- Guides four bearing blocks in a heated sealing head, two above it and two below. 300 a year.
- Datum: the front of an upright main plate, and the rail's centre. M8 screws come through the plate 20 mm left and right of centre.
- Mild steel end plates stand 134 mm apart. Each has a housing 1.5 mm deep, 30.04 mm high and 90 mm long, and M6 screws 32 and 72 mm from the main plate.
- The blocks' near faces lie 15.08 mm from centre, their fronts 85 mm from the plate, their backs 0.05 mm. Some slide 2 mm sideways; none may move forward.
- Springs push the end plates apart with 55 N/mm × 8 mm = 440 N above and 27.2 × 9 = 245 N below.
- Shafts pass 45 mm above and below centre, 30 mm thick above and 36 mm below. A sensor arm swings 90.1 mm in front of the plate; its spring hangs on an M4 post in the rail's front, 11 mm left of centre.

One rail between the two rows of blocks serves both: its top guides the upper pair, its underside the lower pair.

The body is 29.92 mm high, which leaves 0.12 mm to each block. The blocks run warmer than the rail, and one that is 100 K hotter grows by 60 × 0.0000105 × 100 = 0.06 mm, so in height they still have room.

At the front, lips stand 5 mm above and below the body. They are 4.85 mm thick and end 0.15 mm from the blocks, which are so held between lips and main plate. They stay at least 7 mm clear of the shafts.

The lips' thickness follows from the heat. A block is 84.95 mm long; 100 K hotter, it grows by 84.95 × 0.0000105 × 100 = 0.09 mm. Lips of 4.95 mm would give it 0.10 mm of room front to back, and the 0.01 mm left is less than milling holds, so it could jam. With 4.85 mm it has 0.20 mm, and 0.11 mm stays free. The outer rails hold the same blocks on their far sides, so their designer is asked to make those lips 4.85 mm thick too; at 4.95 mm they could still jam the blocks.

The body is 137 mm long and enters both housings by 1.5 mm, so the end plates set its height. The lips stop at 134 mm, between the plates. Two M6 threads in each end tie the plates together against the springs; two M8 threads hold the rail to the main plate.

S235 grows with the end plates as the head warms up. The rail is milled from a block, because both guiding faces and the lips need close sizes, and then nickel plated.

The model, in build123d:

```python
"""Middle guide rail. x and z start at its centre; the main plate's front is y = 100, and the rail's own front y = 10."""

from math import acos, atan2, degrees, hypot, radians, sin, sqrt, tan
from build123d import *

PLATE_Y = 100
FILM_X = 145
SPAN = 66  # between paired shafts: the pitch circle of gears, rollers and jaws
LEFT_X, RIGHT_X = FILM_X - SPAN / 2, FILM_X + SPAN / 2
JAW_Z, ROLLER_Z = 750, 840  # cross sealers, side seal rollers
FLIP_FIT = 0.08  # off a fitting width whose two sides are milled in two set-ups
CUT = Mode.SUBTRACT
X, Y, Z = Vector(1, 0, 0), Vector(0, 1, 0), Vector(0, 0, 1)


def point(frame, *at):
    return (frame * Pos(*at)).position


def outline(corners):
    """A face through corners (u, v) or (u, v, radius)."""
    spots, runs = [Vector(c[0], c[1]) for c in corners], []
    for k, corner in enumerate(corners):
        here = spots[k]
        if len(corner) < 3 or not corner[2]:
            runs.append([here])
            continue
        back, on = (spots[k - 1] - here).normalized(), (spots[(k + 1) % len(spots)] - here).normalized()
        half, r = radians(back.get_angle(on)) / 2, corner[2]
        runs.append([here + back * (r / tan(half)), here + (back + on).normalized() * (r / sin(half) - r), here + on * (r / tan(half))])
    return linked(runs)


def linked(runs):
    """A face through single points and three-point arcs, with straight lines between them."""
    edges = []
    for run, following in zip(runs, runs[1:] + runs[:1]):
        if len(run) == 3:
            edges.append(Edge.make_three_point_arc(*run))
        if (Vector(run[-1]) - Vector(following[0])).length > 1e-5:
            edges.append(Edge.make_line(run[-1], following[0]))
    return Face(Wire(edges))


def oblong(u0, u1, v0, v1, r=0):
    return [(u0, v0, r), (u1, v0, r), (u1, v1, r), (u0, v1, r)]


def prism(axis, section, a, b, mode=Mode.ADD):
    """Extrudes a section from a to b along an axis; it is drawn in (y, z) for "x", (x, z) for "y" and (x, y) for "z"."""
    plane, direction = {"x": (Plane.YZ.offset(a), X), "y": (Plane.XZ.offset(-a), Y), "z": (Plane.XY.offset(a), Z)}[axis]
    extrude(plane * (outline(section) if isinstance(section, list) else section), amount=b - a, dir=direction, mode=mode)


def block(x0, x1, y0, y1, z0, z1, mode=Mode.ADD):
    prism("z", oblong(x0, x1, y0, y1), z0, z1, mode)


def rounds(axis, d, centres, a, b, mode=Mode.ADD):
    """Cylinders from a to b along an axis, their centres given as for prism."""
    a, b = sorted((a, b))
    planes = [Plane({"x": (a, u, v), "y": (u, a, v), "z": (u, v, a)}[axis], z_dir={"x": X, "y": Y, "z": Z}[axis]) for u, v in centres]
    add([Solid.make_cylinder(d / 2, b - a, plane) for plane in planes], mode=mode)


def drill(axis, d, centres, a, b):
    rounds(axis, d, centres, a, b, CUT)


BLOCK_H, BLOCK_Y, BLOCK_PLAY = 60, 15, 2  # bearing blocks: height, front, travel of the right ones
RAIL_FRONT, GUIDE_T, LIP = 10, 18, 5
HOUSED = 1.5
GUIDE_H = (GUIDE_T, ROLLER_Z - JAW_Z - BLOCK_H, GUIDE_T)
HEAD_X = (LEFT_X - SPAN / 2, RIGHT_X + SPAN / 2 + BLOCK_PLAY)  # between the end plates
HEAD_Z = (JAW_Z - BLOCK_H / 2 - GUIDE_T, ROLLER_Z + BLOCK_H / 2 + GUIDE_T)
GUIDE_Z = (HEAD_Z[0] + GUIDE_T / 2, (JAW_Z + ROLLER_Z) / 2, HEAD_Z[1] - GUIDE_T / 2)
HEAD_MID = sum(HEAD_X) / 2
END_T = (12, 16)
HUB_D = 50
JAW_BODY_D = 36
GUIDE_SCREW_X, END_SCREW_Y, GUIDE_TAPS = 20, (28, 68), (20, 17)  # screws of a guide rail, depths of their holes
SHOE_X = HEAD_X[0] - END_T[0] / 2
SHOE_RISE = 24
SHOE_W = 12
SHOE_T = 8
SHOE_L = 62
SHOE_SPRING = 46  # between its posts


def shoe_place(z, d):
    """A shoe hangs from its screw and lies against the round of diameter d on the left shaft."""
    dx = LEFT_X - SHOE_X
    swing = degrees(atan2(dx, SHOE_RISE)) - 90 + degrees(acos((d + SHOE_W) / 2 / hypot(dx, SHOE_RISE)))
    return Pos(SHOE_X, RAIL_FRONT - 0.1, z + SHOE_RISE) * Rot(0, -swing, 0)


def shoe_hooks(shoe, z):
    """Where a shoe's spring hangs: on the shoe's tip, and at height z on the rail below."""
    tip = point(shoe, 0, -SHOE_T - 6, -SHOE_L)
    return tip, Vector(tip.X + sqrt(SHOE_SPRING**2 - (z - tip.Z) ** 2), tip.Y, z)


SHOES = [shoe_place(ROLLER_Z, HUB_D), shoe_place(JAW_Z, JAW_BODY_D)]
SHOE_HOOKS = [shoe_hooks(*both) for both in zip(SHOES, GUIDE_Z[1::-1])]


def guide_rail(height, lips, *fronts, fit=0):
    """fronts: where its front is tapped, for a spring's post or a cable clip."""
    half = (HEAD_X[1] - HEAD_X[0]) / 2
    block(-half - HOUSED, half + HOUSED, RAIL_FRONT, PLATE_Y, (fit - height) / 2, (height - fit) / 2)
    block(-half, half, RAIL_FRONT, BLOCK_Y - 0.15, -height / 2 - LIP * (lips - 1), height / 2 + LIP)  # hot blocks grow by 0.09 toward the lips
    drill("y", 8, [(s * GUIDE_SCREW_X, 0) for s in (-1, 1)], PLATE_Y - GUIDE_TAPS[0], PLATE_Y)
    drill("y", 4, [(x - HEAD_MID, 0) for x in fronts], RAIL_FRONT, RAIL_FRONT + 8)
    for s in (-1, 1):
        drill("x", 6, [(y, 0) for y in END_SCREW_Y], s * (half + HOUSED), s * (half - GUIDE_TAPS[1]))


with BuildPart() as rail:
    guide_rail(GUIDE_H[1], 2, SHOE_HOOKS[0][1].X, fit=FLIP_FIT)

result = rail.part
```
